Two belt drives hang from a 5 mm aluminium deck, and each needs a mount that also sets the belt's tension. Design one mount for both.

From the motor's axis, with x along the belt:
- motor: 42 mm square, pilot 22 mm and 2 mm high, four M3 threads 4.5 mm deep on a 31 mm square; it faces down
- deck: a window 52 mm in x and 44 mm in y, through which the motor stands up; M4 threads at y ±29
- the pulley's hub, 16 mm across, starts 4.5 mm below the deck's underside

The motor must move by 3 mm in all for tensioning. The motor's stall torque of 0.28 N m on a 12.2 mm pulley pulls with 46 N. Screws have to be reached from below. Dry indoor air; 2,000 a year.

The pulley's hub leaves 4.5 mm under the deck, so the mount has to be a thin flat plate. At 3 mm it clears the hub by 1.5 mm, swallows the motor's 2 mm pilot and leaves an M3 x 6 screw 3 mm of thread in the motor. Aluminium 6061 is stiff enough for a 46 N pull, and a laser cuts the whole outline at once.

The plate is 46 x 72 mm. It laps the deck by 14 mm on each side of the window, where its two slots meet the M4 threads. The slots are 4.5 mm wide and run along the belt, with 3 mm between their end centres: exactly the take-up asked for. A 22.3 mm hole centres the motor, and 3.4 mm holes take its screws. The 4 mm corners leave nothing sharp by the belt.

The model, in CadQuery:

```python
"""Motor plate. Its slots tension the belt."""

import cadquery as cq

CLEAR = {2.5: 2.9, 3: 3.4, 4: 4.5, 5: 5.5, 6: 6.6}
NEMA17 = (42, 31, 22, 3)


def square(side, centre=(0, 0), other=None):
    """The corners of a square, or of a rectangle side x other."""
    return [(centre[0] + i * side / 2, centre[1] + j * (other or side) / 2) for i in (-1, 1) for j in (-1, 1)]


MOTOR_PLATE = (46, 72, 3)
MOTOR_PLATE_SCREW_Y = 29
BELT_TAKE_UP = 3

result = (
    cq.Workplane("XY")
    .box(*MOTOR_PLATE, centered=(True, True, False))
    .edges("|Z")
    .fillet(4)
    .faces(">Z")
    .workplane(origin=(0, 0, 0))
    .hole(NEMA17[2] + 2 * 0.15)
    .pushPoints(square(NEMA17[1]))
    .hole(CLEAR[3])
    .pushPoints([(0, -MOTOR_PLATE_SCREW_Y), (0, MOTOR_PLATE_SCREW_Y)])
    .slot2D(BELT_TAKE_UP + CLEAR[4], CLEAR[4])
    .cutThruAll()
)
```
